A spring balancer rocks ±21° between two cast cheeks, on one pin at each side. Both pins are alike, 4,000 a year.

Measure inwards from the cheek's outer face. The cheek is 45 mm thick with a 45 mm H7 bore, and its outer face is machined to 120 mm across, with four M6 threads on a 76 mm circle. A bronze washer lies from 45.3 to 47.3 mm. Then come the needles, in a cup from 47.8 to 65.8 mm without an inner ring, so they roll straight on your part at 45 mm diameter. The cup is sealed on the side towards the cheek, and behind it the bore is closed, with its floor at 67.3 mm.

The balancer pulls with up to 25 kN, shared by the two sides. The pin must go in and come out from outside with the can in place, and a fitter must be able to grease the needles without removing it.

The needles run on the pin itself, so its surface must be as hard as a bearing ring: 16MnCr5, case-hardened and ground to 44.98 mm. That size also slides into the cheek's bore by hand.

Strength is no issue. Half of 25 kN acts 12 mm beyond the cheek, which is 150 N m, and bends a 45 mm pin at about 17 MPa.

The shank is 66 mm long, just enough to reach past the last needle: its lead-in starts at 65.5 mm, and the cup's rim, about 1 mm thick, keeps the needles short of that. It ends 1.3 mm before the bore's floor, which leaves room for the grease. A cap 100 mm across and 10 mm thick lies on the cheek and takes four M6 screws with sunk heads, so the pin can neither turn nor creep out. Forging the cap saves cutting most of a 100 mm bar to chips. Under it the shank drops to 44 mm for 3 mm, where the grinding wheel runs out.

A 7 mm hole runs right through, with an M8 x 1 thread for a grease nipple in the cap. Grease comes out at the closed end and has to pass through the needles to leave.

The part in FreeCAD (millimetres):

```python
"""Trunnion pin. The cheek's outer face is z = 0, and the shank points inwards, down to z = -66."""

import math
import FreeCAD as App
import Part
from FreeCAD import Vector


def polar(r, angle):
    return r * math.cos(math.radians(angle)), r * math.sin(math.radians(angle))


def ring(d, count, start=0):
    return [polar(d / 2, start + 360 * k / count) for k in range(count)]


CLEARANCE = {6: 6.6}
LEAD_IN = 0.5

SUPPORT_WALL = 45
PIN_D = 45
PIN_CAP = 100
PIN_CAP_THICK = 10
PIN_SCREWS = ring(76, 4, 45)
START = -(SUPPORT_WALL + 21)


def rod(d, z0, z1, x=0, y=0):
    return Part.makeCylinder(d / 2, abs(z1 - z0), Vector(x, y, min(z0, z1)))


shank = rod(PIN_D - 0.02, START, -3)
shank = shank.makeChamfer(LEAD_IN, [e for e in shank.Edges if e.BoundBox.ZMax < START + 0.01])
neck = rod(PIN_D - 1, -3, 0)

cap = rod(PIN_CAP, 0, PIN_CAP_THICK)
cap = cap.makeChamfer(LEAD_IN, [e for e in cap.Edges if e.BoundBox.ZMax < 0.01])
cap = cap.makeFillet(3, [e for e in cap.Edges if e.BoundBox.ZMin > PIN_CAP_THICK - 0.01])

pin = shank.multiFuse([neck, cap]).removeSplitter()

PIN_CUTS = []
for x, y in PIN_SCREWS:
    PIN_CUTS.append(rod(11, PIN_CAP_THICK - 6, PIN_CAP_THICK, x, y))
    PIN_CUTS.append(rod(CLEARANCE[6], -1, 5, x, y))

# M8 x 1, tapped 9 deep; the core hole runs through the pin
TRUNNION_WAYS = [
    rod(8, PIN_CAP_THICK - 9, PIN_CAP_THICK),
    rod(8 - 1, START - 2, PIN_CAP_THICK),
]

for hole in PIN_CUTS + TRUNNION_WAYS:
    pin = pin.cut(hole)

result = pin.removeSplitter()
Part.show(result)
```
